This gear drives a rover's rear propeller shaft and passes the front axle's share on to an equal gear beside it. Zero is the rear face of its front bearing's inner ring; count rearward.

- Bearings: two, 5 x 10 x 4, with inner rings of 6.8 mm outside, at −4 to 0 and 7.9 to 11.9.
- Driving gear: 17 teeth, module 0.5, 15.5 mm away.
- Driven gear: 45 teeth, 22.5 mm away. Both have their teeth from 0.5 to 7.5.
- Propeller shaft's cup: 5 mm bore from 14.2 on, with an M3 set screw at 19.2. The joint's ball, 7.95 mm in diameter, has its centre at 28.2.

The driving gear brings 0.35 N m when the clutch slips, so up to 0.93 N m can leave by the cup. The housing is greased and closed. Two are needed a year.

The two centre distances fix 45 teeth of module 0.5. The driving gear's 0.35 N m at a 4.25 mm radius puts 82 N on a tooth 7 mm wide. That is a light load, but these teeth mesh with two gears, so I want a hard surface: 16MnCr5, hobbed and case-hardened.

Gear and shaft are one piece. A separate gear would need a key or a pin in a 5 mm shaft, and could run out of true.

Shoulders of 6.4 mm on both sides back the bearings' inner rings without rubbing on their seals. Only the 4 mm under each bearing is ground to 5.004 for a press fit. Behind the rear bearing the shaft is 4.98 mm, so that bearing and cup slide along it.

The shaft ends at 23 mm, 1.2 mm short of the joint's ball. A flat 7 mm long, milled on one side, takes the cup's set screw.

The model, in build123d:

```python
"""Rear output gear. Its axis is z, which runs rearward; the brief's zero lies at z = 15.3."""

from math import acos, cos, degrees, pi, radians, sin, tan
from typing import NamedTuple
from build123d import *

SHAFT_D = 5
LEAD = 0.3  # chamfer of shaft ends, bores and seats
TIGHT, END_PLAY = 0.004, 0.1  # only a shaft bearing's inner ring is pressed, on a short k5 journal; the outer one slides into an H7 seat
JOURNAL_D = SHAFT_D + TIGHT
FREE_D = SHAFT_D - 0.02
FLATS = 4
SHOULDER_D = 6.4  # touches a bearing's inner ring only
BEARING_W = 4
BEARING_FLANGE = 0.8
JOINT_BALL = 7.95
JOINT_NECK = 4
NECK_ROUND = 1.2
CUP_SHAFT_END = 5.2
MODULE = 0.5
BACKLASH = 0.05
OUTPUT_TEETH = 45
LID_Y = (-5, 14.5)
BOX_FLOOR = 24.1
GEAR_Y = (15.8, 22.8)
PROP_Y = 43.5
LOW = Align.CENTER, Align.CENTER, Align.MIN
BORED_FROM = 13  # steps in smaller holes are left by drills, and keep their edge


def polar(start, length, angle):
    return start[0] + length * cos(radians(angle)), start[1] + length * sin(radians(angle))


class Turned(NamedTuple):
    """A round piece: (diameter, z) corners of its outside and its bore, both with z rising; rounded: (diameter, z, radius) of its blends."""

    outside: list
    inside: list = []
    edge: float = LEAD
    ball: bool = False
    rounded: list = []


def steps(z, *lengths):
    """Corners of a stepped profile from z on: (diameter, end) is a cylinder, (from, to, end) a cone."""
    corners = []
    for *diameters, end in lengths:
        corners += [c for c in ((diameters[0], z), (diameters[-1], end)) if c not in corners[-1:]]
        z = end
    return corners


def half_section(piece):
    """Half of a round piece's section on the XZ plane, its square outer corners broken."""
    outside = [Vector(d / 2, z) for d, z in piece.outside]
    inside = [Vector(d / 2, z) for d, z in piece.inside]
    if not inside or piece.inside[0][1] > piece.outside[0][1]:
        inside.insert(0, Vector(0, outside[0].Y))
    if inside[-1].Y < outside[-1].Y:
        inside.append(Vector(0, outside[-1].Y))
    ring, corners = outside + inside[::-1], []
    for before, corner, after in zip(ring[-1:] + ring, ring, ring[1:] + ring[:1]):
        come, go = corner - before, after - corner
        square = come.normalized().cross(go.normalized()).Z > 0.99 and min(come.length, go.length) > 2.4 * piece.edge
        reached = corner in outside or corner.Y in (outside[0].Y, outside[-1].Y) or corner.X > BORED_FROM / 2
        if square and reached and piece.edge and corner.X and (2 * corner.X, corner.Y) not in [blend[:2] for blend in piece.rounded]:
            corners += [corner - come.normalized() * piece.edge, corner + go.normalized() * piece.edge]
        else:
            corners.append(corner)
    with BuildSketch(Plane.XZ) as section:
        Polygon(*corners, align=None)
        for d, z, radius in piece.rounded:
            fillet(section.vertices().sort_by_distance((d / 2, z, 0))[0], radius)
        if piece.ball:
            Circle(JOINT_BALL / 2)
            Rectangle(JOINT_BALL, 2 * JOINT_BALL, align=(Align.MAX, Align.CENTER), mode=Mode.SUBTRACT)
            fillet(section.vertices().sort_by_distance((JOINT_NECK / 2, -JOINT_BALL / 2, 0))[0], NECK_ROUND)
    return section.sketch


def half_tooth(r, pitch_r, module, shift, backlash):
    """Half the angle that an involute tooth of 20 degrees takes at radius r."""
    base = pitch_r * cos(radians(20))
    involute = lambda radius: tan(a := acos(min(base / radius, 1))) - a
    return degrees((module * (pi / 2 + 2 * shift * tan(radians(20))) - backlash) / (2 * pitch_r) + involute(pitch_r) - involute(r))


def tip_d(teeth, shift=0):
    return MODULE * (teeth + 2 + 2 * shift)


def tooth_gaps(teeth, z, shift=0):
    """The gaps of a spur gear, with a tooth on +x."""
    pitch_r = MODULE * teeth / 2
    root, tip = pitch_r + MODULE * (shift - 1.25), tip_d(teeth, shift) / 2 + 0.05
    foot = max(root + 0.25 * MODULE, pitch_r * cos(radians(20)))
    flank = [(r, 180 / teeth - half_tooth(r, pitch_r, MODULE, shift, BACKLASH)) for r in (foot, (foot + tip) / 2, tip)]
    left, right = ([polar((0, 0), r, side * angle) for r, angle in flank] for side in (1, -1))
    with BuildSketch() as gap:
        with BuildLine():
            ThreePointArc(*right)
            RadiusArc(right[-1], left[-1], -tip)
            ThreePointArc(*left)
            Polyline(left[0], *[polar((0, 0), root, side * 0.7 * flank[0][1]) for side in (1, -1)], right[0])
        make_face()
    with BuildSketch(Plane.XY.offset(z)) as gaps:
        with PolarLocations(0, teeth, 180 / teeth):
            add(gap.sketch)
    return gaps.sketch


def cut_flats(z0, z1, sides=(1, -1)):
    with Locations(*[(0, side * (FLATS + 2) / 2, z0) for side in sides]):
        Box(2 * SHAFT_D, 2, z1 - z0, align=LOW, mode=Mode.SUBTRACT)


REAR_BEARING_Y = BOX_FLOOR - BEARING_FLANGE - END_PLAY
LID_BEARING_Y = LID_Y[1] + BEARING_FLANGE


def geared_shaft(teeth, front):
    """Journal, shoulder, gear, shoulder and journal, as lengths for steps(); front: where the first bearing stops."""
    return (JOURNAL_D, front), (SHOULDER_D, GEAR_Y[0]), (tip_d(teeth), GEAR_Y[1]), (SHOULDER_D, REAR_BEARING_Y), (JOURNAL_D, SHAFTS_END)


SHAFTS_END = REAR_BEARING_Y + BEARING_W
LID_JOURNAL = LID_BEARING_Y - BEARING_W
OUTPUT_END, CUP_FLAT = PROP_Y - CUP_SHAFT_END, 7
REAR_OUTPUT = Turned(steps(LID_JOURNAL, *geared_shaft(OUTPUT_TEETH, LID_BEARING_Y), (FREE_D, OUTPUT_END)))


def make_gear(blank, teeth, span, shift=0):
    with BuildPart() as gear:
        revolve(half_section(blank), Axis.Z)
        extrude(tooth_gaps(teeth, span[0], shift), span[1] - span[0], mode=Mode.SUBTRACT)
    return gear.part


with BuildPart() as gear:
    add(make_gear(REAR_OUTPUT, OUTPUT_TEETH, GEAR_Y))
    cut_flats(OUTPUT_END - CUP_FLAT, OUTPUT_END, [1])

result = gear.part
```
